A robot charges by backing against two fixed contacts, 90 and 142 mm above the floor. Its own contact plate is sprung and gives way by 5 mm. This part guides that plate. Heights are from the floor, depths from the rear face of the steel strap that carries the part.
- Strap: M4 threads 30 mm to each side of centre, 80 high; top edge at 102.
- Contact plate: screwed to two 6 mm ground pins, 30 mm to each side, 116 high. Its inner face rests 24 mm behind the strap. The pins' heads sit 60 mm ahead of that face and stop it from coming farther out.
- A push on one contact alone must not jam it.
- Springs round the pins: 9 mm outside, 17 long at rest.
- A slotted switch, with screws 19 mm apart and 1 mm ahead of the strap's rear face, stands 10 mm above a pin's axis.
- From 14 mm ahead of the strap, a steel plate lies 12 mm below the pins' axis.
- 200 a year.

The push can come 26 mm above or below the pins, so guide length matters most. A guide jams when the offset exceeds its length / (2 × friction). With 43 mm and a friction of 0.3 that is 72 mm, well clear of 26. The bores are 6.3 mm.

I print it in PA12: two long guides, collars and an apron in one piece would need a mould with several cores, too much for 200 a year.

The 7 mm apron screws to the strap, and the guides run forward over the strap's edge with 4 mm to spare. They are 20 mm high, which leaves 2 mm above the steel plate. At the front they end where the pin heads must stop.

Round each spring stands a 19 mm collar, 12 mm long. The contact plate meets it after exactly 5 mm, so the springs are never crushed. Pilot holes in the top take the switch's screws.

CAD program (CadQuery, mm):

```python
"""Dock block. Its pins lie midway between the contacts, in bores so long that a push on one contact does not cock them.
z is the height above the floor and y points forward; the strap's rear face lies at y = -202."""

import cadquery as cq

BASE = dict(side=225, front=245, back=240, r_front=95, r_back=105, bow_front=1800, bow_back=1200, draft=0)
DOCK_T = 14
CONTACT_Z = (90, 142)
BUFFER_D = 19
RETURN_SPRING = dict(wire=0.7, outer=9, active_coils=6, free_length=24, fitted_length=17)
DOCK_STROKE = 5
PIN_D = 6
PIN_PLAY = 0.3
BLOCK_W = 26
BLOCK_L = 43
BLOCK_TOP = 10
APRON_T = 7
SWITCH_L = 16
SWITCH_HOLES = 19
DOCK_PIN_X = 30
DOCK_PIN_Z, DOCK_BLOCK_Y = sum(CONTACT_Z) / 2, DOCK_T + RETURN_SPRING["fitted_length"] - BASE["back"]
STRAP_SCREW_Z = 80
CLEAR = {3: 3.4, 4: 4.5, 5: 5.5, 6: 6.6, 8: 9}  # clearance holes; tapped holes are drawn at the thread's size
PILOT = 2.3
SIDES = (-1, 1)


def pin_guide(body, x, collar):
    """A block that guides a pin along y; the collar round its spring points backward out of the robot and ends the stroke."""
    mouth = cq.Workplane("XZ", origin=(x, DOCK_BLOCK_Y, DOCK_PIN_Z))
    switch_holes = (
        cq.Workplane("XY", origin=(x, DOCK_BLOCK_Y + SWITCH_L / 2, DOCK_PIN_Z + BLOCK_TOP))
        .rarray(SWITCH_HOLES, 1, 2, 1)
        .circle(PILOT / 2)
        .extrude(-9)
    )
    return (
        body.union(mouth.rect(BLOCK_W, 2 * BLOCK_TOP).extrude(-BLOCK_L))
        .union(mouth.circle(BUFFER_D / 2).extrude(collar))
        .cut(mouth.circle((RETURN_SPRING["outer"] + 1) / 2).extrude(collar))
        .cut(mouth.circle((PIN_D + PIN_PLAY) / 2).extrude(-BLOCK_L))
        .cut(switch_holes)
    )


half = DOCK_PIN_X + BLOCK_W / 2
low = STRAP_SCREW_Z - 8
block = cq.Workplane("XY", origin=(0, DOCK_BLOCK_Y, low)).box(
    2 * half, APRON_T, DOCK_PIN_Z + BLOCK_TOP - low, centered=(True, False, False)
)
for s in SIDES:
    block = pin_guide(block, s * DOCK_PIN_X, RETURN_SPRING["fitted_length"] - DOCK_STROKE)

apron_holes = (
    cq.Workplane("XZ", origin=(0, DOCK_BLOCK_Y, STRAP_SCREW_Z))
    .rarray(2 * DOCK_PIN_X, 1, 2, 1)
    .circle(CLEAR[4] / 2)
    .extrude(-APRON_T)
)

result = block.cut(apron_holes)
```
